- Joins a swivel castor to the rocking body that carries a robot's drive wheel. One on each side, mirrored; 400 a year.
- Datum: the rocker's pivot axis, on the middle of the rocker body's width.
- Rocker body: flat aluminium top, 32 mm wide, free from 9 mm ahead of the pivot to 40 mm behind it.
- Castor: swivel axis 120 mm behind and 30 mm outboard. Top plate 77 x 67 mm, long side fore and aft, four M8 bolts at 61.5 x 51.5 mm. Its upper face is level with the rocker's top.
- The tyre begins 45 mm outboard and reaches 45 mm behind the pivot; stay clear.
- Load: 300 N upward at the castor's wheel, up to 30 mm from the swivel axis, when the drive wheel hangs over a gap.
- Indoor floors, some wet.

Both seats lie at one level, so a flat plate can join them. I cut it by laser from 9.53 mm 6061-T6 and drill the screw holes in a jig. Being flat, it can be turned over for the other side, so one drawing serves both.

The plate leaves the rocker 32 mm wide, passes behind the tyre, and only then widens outboard to 72 mm for the castor.

Four M5 screws hold it, 9 and 32 mm behind the pivot. The upward load bends it most at the rear pair: 300 N x 118 mm = 35 N m. Beside and between those two holes 21 mm of width are left, so the stress is 35,400 / 318 mm³ = 111 MPa, under half of the alloy's yield.

Prying about the plate's front edge pulls each rear screw with about 650 N, and the castor's offset adds some 280 N on the outboard side; M5 bears both easily. The inner corner beside the tyre has a 20 mm radius, so the bending meets no notch.

The part in build123d (millimetres):

```python
"""Castor arm. Runs from the rocker body's top, behind the drive wheel, out to a rear castor; the other side's is turned over.
x = 0 is the middle of the rocker body's width, and +x points outboard; y runs rearward, with the pivot axis at y = 168; z = 0 is the rocker body's top."""

from build123d import *

CLEAR = {3: 3.4, 4: 4.5, 5: 5.5, 6: 6.6, 8: 9}  # clearance holes, ISO 273
CASTOR_BOLTS = (51.5, 61.5)
CASTOR_X = 168
CASTOR_Y = 288
PIVOT_Y = 168
CARRIER_X = 138
CARRIER_W = 32
ARM_T, ARM_SCREWS = 9.53, [(x, y) for x in (-8, 8) for y in (177, 200)]
CUT = Mode.SUBTRACT


def grid(pitch, x=0, y=0):
    return [(x + i * pitch[0] / 2, y + j * pitch[1] / 2) for i in (-1, 1) for j in (-1, 1)]


def holes(places, d, depth=400):
    """Holes along the places' z, reaching that far each way."""
    with Locations(*places):
        Cylinder(d / 2, 2 * depth, mode=CUT)


def rounded(corners, plane=Plane.XY):
    """An outline through (x, y, corner radius)."""
    with BuildSketch(plane) as shape:
        Polygon(*[c[:2] for c in corners], align=None)
        for x, y, r in corners:
            if r:
                fillet(shape.vertices().sort_by_distance((x, y, 0))[0], r)
    return shape.sketch


ARM_BOLTS = grid(CASTOR_BOLTS, CASTOR_X - CARRIER_X, CASTOR_Y)

half, out = CARRIER_W / 2, CASTOR_X - CARRIER_X
with BuildPart() as arm:
    extrude(rounded([(-half, PIVOT_Y, 3), (half, PIVOT_Y, 3), (half, 226, 20), (out + 36, 250, 10), (out + 36, CASTOR_Y + 41, 10), (out - 36, CASTOR_Y + 41, 10), (-half, 250, 20)]), ARM_T)
    holes(ARM_SCREWS, CLEAR[5])
    holes(ARM_BOLTS, CLEAR[8])

result = arm.part
```
